At three shaft ends in a robot arm, an M3 button screw holds a keyed wheel or brake hub against a shoulder. This part spreads the screw's force to the hub. The screw is tightened to 1.2 N m, which is about 2 kN.

The hubs' bores are 8 mm at one place and 11 mm at the two others, with 0.3 mm chamfers, and they stand 0.4 to 0.8 mm beyond the shaft's end. The part must therefore bridge the bore without touching the shaft. The smallest hub face is 14.4 mm across. The screw is 8 mm long. One size should serve all three, 4,500 pieces a year.

The screw pulls at the middle and the hub supports only the edge, so the washer is bent like a small dished plate. On the 11 mm bore its outside of 13 mm rests on a ring 0.7 mm wide, and it still lies within the smallest hub face.

Thickness decides. With the support at 6.15 mm radius and the head at about 2.3, 2 kN gives a moment of 2000 x 3.85 / 2π = 1,225 N mm. A section 4.8 wide and 3 thick carries that at about 170 MPa on average, below the yield of 304 stainless, about 205. At the hole's edge the stress peaks at about 360 MPa, so the steel gives a little there at the first tightening. The whole section yields only at 4.8 x 3² / 4 x 205 = 2,200 N mm, so the washer holds. At 2 mm the average would be about 380 MPa, and the washer would yield right through.

It is a plain ring with a 3.4 mm hole, laser-cut from 3 mm sheet and tumbled. Stainless needs no plating. The 8 mm screw still has over 4 mm in its thread.

CAD program (build123d, mm):

```python
"""End washer."""

from build123d import *

UP = (0, 0, 1)
CLEAR = {3: 3.4, 4: 4.5, 5: 5.5, 6: 6.6, 8: 9.0}
END_WASHER_D = 13
END_WASHER_T = 3


def ring_flat(od, bore_d):
    with BuildSketch() as flat:
        Circle(od / 2)
        Circle(bore_d / 2, mode=Mode.SUBTRACT)
    return flat.sketch


END_WASHER_FLAT = (END_WASHER_D, CLEAR[3])
flat = ring_flat(*END_WASHER_FLAT)
thickness = END_WASHER_T

with BuildPart() as plate:
    extrude(flat, amount=thickness, dir=UP)

result = plate.part
```
